- Closes the rear of a cooler's air duct, so that 553 l/s passes only through a filter. Also carries the controller.
- Datum: duct centreline, room floor, filter's seating face.
- Duct walls 244 mm apart, from 92 to 1,960 mm up, ending 50 mm behind the face. Their M5 threads: 15 mm behind it, at 250, 1,160 and 1,680 mm.
- Filter 230 × 1,270 × 20 mm, centred at 1,270 mm, on the rear side.
- M5 threads wanted: filter screw at 1,920 mm; ledge 80 mm either side at 617 mm; controller 70 mm either side at 210 and 530 mm.
- Cables pass through a 30 mm grommet at 150 mm.
- Warm, sometimes damp air.
- 600 a year.

A tall bulkhead has to stay flat behind the filter, so it becomes a channel: 2 mm galvanised DX51D, 244 mm wide and 1,868 mm high, with flanges reaching 50 mm behind the seating face. The flanges stiffen it, take the wall screws in 6.6 mm holes, and leave 240 mm between them for the 230 mm filter.

Three windows of 206 × 400 mm let the air through, at 0.553 / 0.247 m² = 2.2 m/s. The 15 mm bars between them support the filter's middle. The filter laps the openings by 12 mm at the sides and 20 mm at top and bottom.

Sheet of 2 mm is thin for M5 threads, so seven 7 mm holes take rivet nuts for the filter, its ledge and the controller. A 30 mm hole takes the cable grommet.

Laser and press brake make it. The zinc on the sheet serves in damp air, so it isn't painted.

CAD program (FreeCAD, mm):

```python
"""Filter frame. z = 0 is its mid-height, 1,026 mm above the room floor; y = 0 is the web's front face, 2 mm before the filter's seating face."""

import FreeCAD as App
import Part
from FreeCAD import Vector

COOLER_W = 300
DUCT_T = 2
M5_WIDE = 6.6
NUT_HOLE = {5: 7, 6: 9}
FLOOR_Z = 90
HEAD_Z = 1962
CLEAR_H, MID_Z = HEAD_Z - FLOOR_Z, (HEAD_Z + FLOOR_Z) / 2
POST_W = 25
SHIM_T = 1
FLANGE_Y = 325
DUCT_H = CLEAR_H - 4
DUCT_W, DUCT_Y, BULKHEAD_Y, BULKHEAD_Z = COOLER_W - 2 * (POST_W + SHIM_T + DUCT_T), 360, 310, (250, 1160, 1680)
FILTER_W = 230
FILTER_H = 1270
FILTER_Z = 1270
FILTER_SCREW = 650
LEDGE_Z, LEDGE_SCREWS = FILTER_Z - FILTER_H / 2, [(x, -18) for x in (-80, 80)]
CONTROL_Z = 370
CONTROL_SCREWS = [(x, z) for x in (-70, 70) for z in (-160, 160)]
FILTER_NUTS = [(0, FILTER_Z + FILTER_SCREW)] + [(x, LEDGE_Z + z) for x, z in LEDGE_SCREWS] + [(x, CONTROL_Z + z) for x, z in CONTROL_SCREWS]
WIRE_ENTRY_Z = 150
WIRE_ENTRY_D = 30


def channel(w, h, t, length):
    """Channel with its web on y = 0 and its flanges to +y, inside radius t."""
    outside = Part.makeBox(w, h, length, Vector(-w / 2, 0, -length / 2))
    outside = outside.makeFillet(
        2 * t,
        [e for e in outside.Edges if e.BoundBox.ZLength > 1 and e.BoundBox.YMax < 0.01],
    )
    inside = Part.makeBox(w - 2 * t, h - t, length, Vector(-w / 2 + t, t, -length / 2))
    inside = inside.makeFillet(
        t,
        [e for e in inside.Edges if e.BoundBox.ZLength > 1 and e.BoundBox.YMax < t + 0.01],
    )
    return outside.cut(inside)


def web_hole(x, z, d):
    """Cutter for a round hole through the web."""
    return Part.makeCylinder(d / 2, 4 * DUCT_T, Vector(x, -2 * DUCT_T, z), Vector(0, 1, 0))


def bulkhead():
    """A channel across the duct; its flanges point to +y."""
    flange_holes = [
        Part.makeCylinder(
            M5_WIDE / 2,
            2 * DUCT_W,
            Vector(-DUCT_W, FLANGE_Y - BULKHEAD_Y + DUCT_T, z - MID_Z),
            Vector(1, 0, 0),
        )
        for z in BULKHEAD_Z
    ]
    wire_entry = web_hole(0, WIRE_ENTRY_Z - MID_Z, WIRE_ENTRY_D)
    return channel(DUCT_W, DUCT_Y - BULKHEAD_Y + DUCT_T, DUCT_T, DUCT_H).cut(flange_holes + [wire_entry])


windows = []
for k in (-1, 0, 1):
    window = Part.makeBox(
        FILTER_W - 24,
        4 * DUCT_T,
        400,
        Vector(-(FILTER_W - 24) / 2, -2 * DUCT_T, FILTER_Z - MID_Z + k * 415 - 200),
    )
    windows.append(window.makeFillet(3, [e for e in window.Edges if e.BoundBox.YLength > 1]))

nut_holes = [web_hole(x, z - MID_Z, NUT_HOLE[5]) for x, z in FILTER_NUTS]

result = bulkhead().cut(windows + nut_holes)
Part.show(result)
```
